When breaker contacts open, the arc has to leave the moving contact and travel down into a stack of splitter plates. This part leads its lower foot there.

Datum: front face of the upright bimetal, x = 0; case floor, z = 0.

1. The bimetal is 6.4 mm wide and flat from z 3.6 up. The part is brazed to it and takes its potential; at least 3 mm of contact height.
2. Toe of the open moving contact: x 1.5 to 6.3, z about 17. Stay 3 mm clear of it.
3. Splitter plates: x 23.4 to 34.6, 0.8 mm thick, 0.8 mm apart. The lowest has its underside at z 1.8, and the part must run beneath the whole of it.
4. A case groove, x 35.9 to 37.3, z 0 to 0.95 and 6.6 mm wide, can hold the far end.
5. 60,000 a year.

The foot of the arc needs an unbroken metal track from just below the contact's toe to beneath the last edge of the plates. A single bent strip gives that. It is steel DC01, 0.8 mm thick like the plates, stamped in a progressive die and nickel plated.

From about 4 mm of flat brazed to the bimetal, the strip rises to a crest at x 6, about 4 mm under the open toe, so the arc finds it close by. It then slopes down at about 45° and runs flat under the stack. Its top there is 0.9 mm below the first plate, close to the 0.8 mm between the others, so the lowest gap takes its share of the arc.

The end reaches x 37.1 and sits in the case groove, which keeps the long free run from touching the plates. The width is 6.4 mm, to match the bimetal and enter the groove.

CAD program (build123d, mm):

```python
"""Arc runner. Here the bimetal's front face is at x = -17.6 and the case floor at z = 1.9."""

from build123d import *

DRAFT = 0.5
STRIP, STRIP_WIDE, STRIP_BEND = 1.2, 6.4, 1.5
PLATE_THICK = 0.8
RUNNER_PATH = [(-17.2, 5.5), (-17.2, 10.5), (-11.5, 15.3), (1, 2.4), (19.5, 2.4)]
Y = Plane.XZ


def poly(*corners):
    """A closed outline; a corner's third number is its radius."""
    with BuildSketch() as sketch:
        Polygon(*[c[:2] for c in corners], align=None)
        for x, y, radius in (c for c in corners if len(c) == 3):
            fillet(sketch.vertices().sort_by_distance((x, y, 0))[0], radius)
    return sketch.face()


def band(path, thick=STRIP, bend=STRIP_BEND):
    """The edge view of a strip that is bent along its middle line."""
    points = [Vector(p) for p in path]
    normals = [(b - a).normalized().rotate(Axis.Z, 90) for a, b in zip(points, points[1:])]
    sides = {1: [], -1: []}
    for point, before, after in zip(points, normals[:1] + normals, normals + normals[-1:]):
        for side, corners in sides.items():
            at, turn = point + (before + after) * side * thick / 2 / (1 + before.dot(after)), before.cross(after).Z * side
            corners.append((at.X, at.Y) if before is after else (at.X, at.Y, bend if turn > 0 else bend + thick))
    return poly(*sides[1], *sides[-1][::-1])


def prism(plane, sketch, start, end, taper=DRAFT):
    """A sketch extruded between two places on the plane's axis; it narrows toward the end."""
    axis = Vector(*map(abs, plane.z_dir))
    with BuildPart() as feature:
        extrude(Pos(axis * start) * plane.location * sketch, end - start, dir=axis)
        if taper and abs(end - start) > 3:
            walls = [face for face in feature.faces() if abs(face.normal_at().dot(axis)) < 0.5]
            draft(walls, Plane(axis * start, z_dir=axis * (end - start)), taper)
    return feature.part


path = RUNNER_PATH
wide = STRIP_WIDE
thick = PLATE_THICK
bend = STRIP_BEND

result = prism(Y, band(path, thick, bend), -wide / 2, wide / 2, 0)
```
